Terminal strip slides from the left over this part to the anvils of a crimping applicator, and the setter must be able to move it 2 mm back to place the crimp along the terminal. From the crimp's centre and the plane where the carrier is cut, the frame's foot supports it 7.5 mm below the strip, from 62.5 mm left to the centre, with a wall 46 mm behind; the cutter block and anvils reach 14.5 mm left and 7 mm back, and the contacts need support behind them. A cover lies on top, a drag unit (73 to 112 mm left) and a front guide (20.5 to 66 mm left) hang on the front edge, 5 mm forward, and a fence sits below, left of the foot. A claw tip 0.5 mm wide, which the setter can also move 2 mm back, runs 2.4 mm forward, between 45 and 14 mm left, and must reach 0.5 mm below the strip; 1,000 a year.

Foot and strip fix the thickness at 7.5 mm, so the outline and the settings are what remain to choose. The plate is 49 mm deep and stops 0.5 mm short of the cutter block. Behind the anvils a 17.5 mm tongue runs on, with 0.5 mm of gap, and carries the contacts during the crimp.

Two slots 4.5 mm wide let the plate move 2 mm back, which just reaches the wall. Their 8 mm recesses are 4.4 mm deep, so the 4 mm high M4 heads stay below the cover.

A groove 2 mm wide and 0.5 mm deep lets the claw pass right through the carrier. It starts 51 mm left of the crimp, behind the claw's furthest point. The groove moves back with the plate and leaves only 0.75 mm on either side of the tip, so the setter must move the claw back by the same amount.

Threads in the front edge hold guide and drag, 3.5 mm below the top, so an M4 thread keeps 1 mm of metal even under the claw's groove. I mill the plate from C45, harden it where the claw runs, grind both faces for the strip height and blacken it.

The part in OpenSCAD (millimetres):

```openscad
// Track plate.

$fn = 96;
eps = 0.01;

PITCH = [[3, 0.5], [4, 0.7]];  // ISO metric coarse
CLEAR = 4.5;  // M4

FOOT_H = 21;
STRIP_Z = 28.5;  // top of track and anvils; like FOOT_H above the base plate, while the part's z = 0 is the track's top
CONDUCTOR_Y = [4, 7];
STACK = CONDUCTOR_Y[1];
CARRIER_Y = [-3.9, -0.9];
CARRIER_MID = (CARRIER_Y[0] + CARRIER_Y[1]) / 2;
TRACK_X = [-113, -15];
TRACK_Y = [-5, 44];
TRACK_T = STRIP_Z - FOOT_H;
SUPPORT_X = 2.5;  // behind the anvils the track runs on and supports the contact
SUPPORT_Y = STACK + 0.5;
CLAW_GROOVE_X = -50;
CLAW_GROOVE_W = 2;
CLAW_GROOVE_DEPTH = 0.5;
TRACK_SCREWS = [[-46, 30], [-31, 30]];
TRACK_SEAT = -4.4;
TRACK_SHIFT = 2;
HEAD_ROOM = 8;
EDGE_Z = -3.5;
GUIDE_SCREWS = [-58.5, -32];
GUIDE_SPARE = 7;
FENCE_SCREWS = [[-73, 12], [-73, 32]];
COVER_SCREWS = [[-102, 39], [-39, 39]];
DRAG_X = -92.5;
DRAG_SCREW_X = 16;

module plate() {
    translate([0, 0, -TRACK_T])
        linear_extrude(TRACK_T)
            polygon([
                [TRACK_X[0], TRACK_Y[0]],
                [TRACK_X[1], TRACK_Y[0]],
                [TRACK_X[1], SUPPORT_Y],
                [SUPPORT_X, SUPPORT_Y],
                [SUPPORT_X, TRACK_Y[1]],
                [TRACK_X[0], TRACK_Y[1]]
            ]);
}

// A slot between two middles, from above the top face down to z = floor_z.
module slot(from, to, width, floor_z) {
    translate([0, 0, floor_z])
        linear_extrude(eps - floor_z)
            hull()
                for (p = [from, to])
                    translate(p) circle(d = width);
}

// A blind tapped hole in the front edge, with its tap drill running deeper.
module edge_tap(x, d, depth) {
    pitch = lookup(d, PITCH);
    translate([x, TRACK_Y[0], EDGE_Z])
        rotate([-90, 0, 0]) {
            translate([0, 0, -eps]) cylinder(d = d, h = depth + eps);
            cylinder(d = d - pitch, h = depth + 2 * pitch);
        }
}

difference() {
    plate();

    // claw groove, open at the anvil end
    slot([CLAW_GROOVE_X, CARRIER_MID], [TRACK_X[1] + CLAW_GROOVE_W, CARRIER_MID],
         CLAW_GROOVE_W, -CLAW_GROOVE_DEPTH);

    // track screws: head room and clearance
    for (p = TRACK_SCREWS) {
        slot(p, p - [0, TRACK_SHIFT], HEAD_ROOM, TRACK_SEAT);
        slot(p, p - [0, TRACK_SHIFT], CLEAR, -TRACK_T - eps);
    }

    // cover and fence screws
    for (p = concat(COVER_SCREWS, FENCE_SCREWS))
        translate([p[0], p[1], -TRACK_T - eps])
            cylinder(d = 4, h = TRACK_T + 2 * eps);

    // guide screws
    for (x = GUIDE_SCREWS, i = [0, GUIDE_SPARE])
        edge_tap(x + i, 4, 7);

    // drag screws
    for (i = [-1, 1])
        edge_tap(DRAG_X + i * DRAG_SCREW_X, 3, 6);
}
```
